- It keeps a turning head from lifting out of a fixed cover, and carries a small pawl below. One for each pool vacuum, 40,000 a year.
- Datum: swivel axis, at the lower ends of the head's two screw bosses; up is positive.
- Head: bosses at x ±15.6 for 2.9 mm screws; a 24 mm water inlet to be left open; a round pilot of 37.9 mm from +3.0 to +3.9, below a flat face at +3.9.
- Cover: floor from +0.5 to +2.7, with a 42.6 mm hole. The head turns in it freely.
- Pawl: hub 12 mm wide on a fixed 3 × 20 mm steel pin along X, at y 21, z −10.3; one end of the pin is knurled, 0.1 mm proud. It swings 5° and stops against this piece.
- Loads: 55 N downward when the robot is lifted by its head; 0.6 N sideways on the pawl, 58 mm from its pin.
- Chlorinated water, no grease.

This piece rubs wet on the cover, grips a pressed pin and takes the lifting load. Acetal does all three, and moulding gives ring and ears in one shot.

The plate is a ring 2.2 mm thick, from the 24 mm inlet out to 62 mm. It reaches 9.7 mm past the edge of the cover's hole and runs 0.5 mm below the cover.

An upstand of 42 mm fills the hole with 0.3 mm of play all round and slips over the head's pilot, so the screws needn't centre it.

When the robot is lifted, each half takes 27.5 N about 17 mm from the line of the screws. On the ring's net section, 31.6 × 2.2 mm, that is about 18 MPa, with the upstand left out.

Two ears, 3.4 mm thick, stand 12.4 mm apart at their roots round the pawl's hub. Their 2.94 mm holes grip the 3 mm pin; a slide cores both in line.

The model, in CadQuery:

```python
"""Locking plate. It keeps the head in the cover, closes the cover's hole round the head's inlet, and carries the pawl. The brief's datum lies at z = 96.6 here (LOCK_Z)."""

from math import radians, tan
import cadquery as cq

WALL = 2.2
FINE_DRAFT = 0.6
CLEAR_D = 3.2
LEAD_IN = 0.4
RUN_PLAY = 0.3
CUP_Z = 99.3
BOWL_Z = 100.5
EYE_R = 12
SNOUT_R = 21
LOCK_R = 31
LOCK_PLAY = 0.5
LOCK_SCREW_X = 15.6
PAWL_Y = 21
PAWL_Z = 86.3
PAWL_PIN_D = 3
PAWL_HUB_W = 12
LOCK_Z = CUP_Z - WALL - LOCK_PLAY
LOCK_SCREWS = [(-LOCK_SCREW_X, 0), (LOCK_SCREW_X, 0)]


def slope(angle):
    return tan(radians(angle))


def rib(x0, x1, y0, y1, root, tip, draft=FINE_DRAFT):
    """A rib or pocket along Z with these sizes at its root, drafted toward its tip."""
    inset = abs(tip - root) * slope(draft)
    return (
        cq.Workplane("XY", origin=((x0 + x1) / 2, (y0 + y1) / 2, root))
        .rect(x1 - x0, y1 - y0)
        .workplane(offset=tip - root)
        .rect(x1 - x0 - 2 * inset, y1 - y0 - 2 * inset)
        .loft(ruled=True)
    )


def bore(d, mouth, end, lead=LEAD_IN):
    """A hole along X through the pawl's axis, d across, with a lead-in chamfer at its mouth."""
    way, r = 1 if end > mouth else -1, d / 2
    return (
        cq.Workplane("XY", origin=(0, PAWL_Y, PAWL_Z))
        .polyline([(mouth, 0), (mouth, r + lead), (mouth + way * lead, r), (end, r), (end, 0)])
        .close()
        .revolve(360, (0, 0, 0), (1, 0, 0))
    )


under, hub_half = LOCK_Z - WALL, PAWL_HUB_W / 2 + RUN_PLAY
plate = (
    cq.Workplane("XZ")
    .polyline([
        (EYE_R + 0.8, under), (LOCK_R, under), (LOCK_R, LOCK_Z), (SNOUT_R, LOCK_Z),
        (SNOUT_R - 0.04, BOWL_Z - LEAD_IN), (SNOUT_R - LEAD_IN, BOWL_Z), (SNOUT_R - 1.7, BOWL_Z),
        (SNOUT_R - 2, BOWL_Z - 0.3), (SNOUT_R - 2.04, LOCK_Z), (EYE_R, LOCK_Z), (EYE_R, under + 0.8),
    ])
    .close()
    .revolve(360, (0, 0, 0), (0, 1, 0))
)
screw_holes = cq.Workplane("XY", origin=(0, 0, under)).pushPoints(LOCK_SCREWS).circle(CLEAR_D / 2).extrude(WALL)
plate = plate.cut(screw_holes)
for side in (1, -1):
    x0, x1 = sorted((side * (hub_half - 0.1), side * (hub_half + 3.3)))
    plate = plate.union(rib(x0, x1, PAWL_Y - 4.2, PAWL_Y + 4.2, under + 0.5, PAWL_Z - 3.8))
plate = plate.cut(bore(PAWL_PIN_D - 0.06, hub_half + 3.3, -hub_half - 4))

result = plate
```
